- Holds a downward-looking camera in the belly of an indoor robot, so that it can read marks on the floor.
- Datum: the camera's axis.
- Below is a cast ring on the frame: 113 opening, 145 outside, with four M4 threads on a 128 circle at 45° to the robot's length.
- The camera weighs 0.16 kg. Its body is 44 square, with corners of 4 radius, and must stand up through the part. Its face, 104 across, lies against the underside.
- The camera is held by four M3 screws from below, on a 94 circle, in line with the robot's length and width.
- There is no reach for a spanner above once it is fitted.
- 1,000 a year.

The camera is light and both of its neighbours are flat, so a flat disc is enough: 2 mm 5052 sheet, laser cut, with no bends.

The disc is 138 across. It covers the 113 opening and stays inside the ring's 145 edge. Four 4.5 mm holes on the 128 circle take its screws, with 2.75 mm of sheet left outside each.

The window in the middle is 46 square with 4 mm corners, 1 mm clear of the camera's body on every side. The camera's 104 mm face is too big to pass through, so it seats against the sheet.

Two millimetres is too thin for a useful M3 thread, and nobody can hold a nut above. The four holes on the 94 circle are therefore 4.2, for clinch nuts pressed in beforehand. They are turned 45° from the outer holes, which keeps the two sets well apart.

The part in CadQuery (millimetres):

```python
"""Floor camera plate."""

import cadquery as cq

CLEAR = {3: 3.4, 4: 4.5, 5: 5.5, 6: 6.6, 8: 9, 10: 11}  # ISO 273 medium

EYE_PLATE = 138
CAMERA_BODY, SHEET = 44, 2

window = (
    cq.Workplane("XY")
    .rect(CAMERA_BODY + 2, CAMERA_BODY + 2)
    .extrude(SHEET)
    .edges("|Z")
    .fillet(4)
)

result = (
    cq.Workplane("XY")
    .circle(EYE_PLATE / 2)
    .polarArray(128 / 2, 45, 360, 4)
    .circle(CLEAR[4] / 2)
    .polarArray(94 / 2, 0, 360, 4)
    .circle(4.2 / 2)  # for M3 clinch nuts
    .extrude(SHEET)
    .cut(window)
)
```
